The operator checks the pump's oil through a sight glass on the front, but a water jacket lies between him and the tank. We need a passage that brings the oil out to the glass and keeps the water away from it.

Going inward from the jacket's outer face: 3 mm of steel sheet with a 35 mm hole, 19 mm of water, then the 6 mm tank wall with a 33 mm hole. The tank's hole fixes the position; the jacket's is wide, as the jacket is fitted less exactly. When this part goes in, the wall can be reached only from inside the tank.

The bought glass has a G3/4 thread, 12 mm long, and seals on a flat copper ring, 27 x 32 x 2 mm. Its axis is at the oil's normal level. Oil stays below 80 °C; water can reach 4 bar. 600 a year.

Two leaks must be stopped, oil at the tank and water at the jacket, so the sleeve is one turned piece of S235 with a weld at each end.

Its spigot is 3 + 19 + 6 = 28 mm long and ends flush with the tank's inner face, where the welder can reach it. At 32.6 mm it fits the tank's hole with 0.2 mm a side, and passes the jacket's hole with 1.2 mm to spare.

A 46 mm foot covers that wide hole, lapping 5.5 mm over its edge, and is welded round its rim.

The head stands 6 mm proud and is 38 mm across. After a 1 mm chamfer, 36 mm of flat face remains for the 32 mm copper ring.

The G3/4 thread is 16 mm deep, so the glass tightens on its ring before it runs out of thread. The 24.6 mm bore goes right through. Round the thread the spigot keeps 3 mm of steel; water pressure stresses it by only 0.4 x 16.3 / 3 = 2 MPa.

The model, in build123d:

```python
"""Sight sleeve."""

from build123d import *

G1_8 = (9.728, 0.907)
G3_8 = (16.662, 1.337)
G1_2 = (20.955, 1.814)
G3_4 = (26.441, 1.814)
G1 = (33.249, 2.309)
M8_FINE = (8, 1)
M10_FINE = (10, 1)
M12_FINE = (12, 1)
M24_FINE = (24, 1.5)
M30_FINE = (30, 1.5)
CORE = {G1_8: 8.8, G3_8: 15.3, G1_2: 19.1, G3_4: 24.6, G1: 30.9, M8_FINE: 7, M10_FINE: 9, M12_FINE: 11, M24_FINE: 22.5, M30_FINE: 28.5, 4: 3.3, 5: 4.2, 6: 5, 8: 6.8, 10: 8.5, 12: 10.2}  # tap drills
WALL = 6
SLEEVE_D = 38
SLEEVE_FOOT = 46
SLEEVE_L = 6
SOCKET_LIP, SOCKET_CHAMFER = 1, 1
SLEEVE_SPIGOT = 33
SOCKET_THREAD, SPIGOT_PLAY = 16, 0.4
JACKET_OUT = 22
UP, UNDER = (Align.CENTER, Align.CENTER, Align.MIN), (Align.CENTER, Align.CENTER, Align.MAX)


def outline(points, plane=Plane.XY):
    """A closed outline; a third number rounds that corner."""
    with BuildSketch(plane) as sketch:
        with BuildLine():
            Polyline(*[p[:2] for p in points], close=True)
        make_face()
        for u, v, r in (p for p in points if len(p) == 3):
            fillet(sketch.vertices().sort_by_distance((u, v, 0))[0], r)
    return sketch.sketch


def half_section(*points):
    """(radius, z) corners of a turned piece."""
    return outline(points, Plane.XZ)


def face_up(z):
    return Plane.XY.offset(z)


def drill(plane, places, d, depth):
    """Holes into the face at plane; a negative depth goes in from underneath."""
    with Locations(plane), Locations(*places):
        Cylinder(d / 2, abs(depth), align=UNDER if depth > 0 else UP, mode=Mode.SUBTRACT)


d = SLEEVE_D
foot = SLEEVE_FOOT
length = SLEEVE_L
hole = SLEEVE_SPIGOT
sunk = JACKET_OUT + WALL
thread = G3_4

r, spigot, top = d / 2, (hole - SPIGOT_PLAY) / 2, face_up(length)
with BuildPart() as socket:
    revolve(half_section((0, -sunk), (spigot - 0.5, -sunk), (spigot, 0.5 - sunk), (spigot, 0), (foot / 2, 0), (foot / 2, SOCKET_LIP),
                         (r, SOCKET_LIP, (foot - d - SOCKET_LIP) / 2), (r, length - SOCKET_CHAMFER), (r - SOCKET_CHAMFER, length), (0, length)), Axis.Z)
    drill(top, [(0, 0)], CORE[thread], length + sunk)
    drill(top, [(0, 0)], thread[0], SOCKET_THREAD)

result = socket.part
```
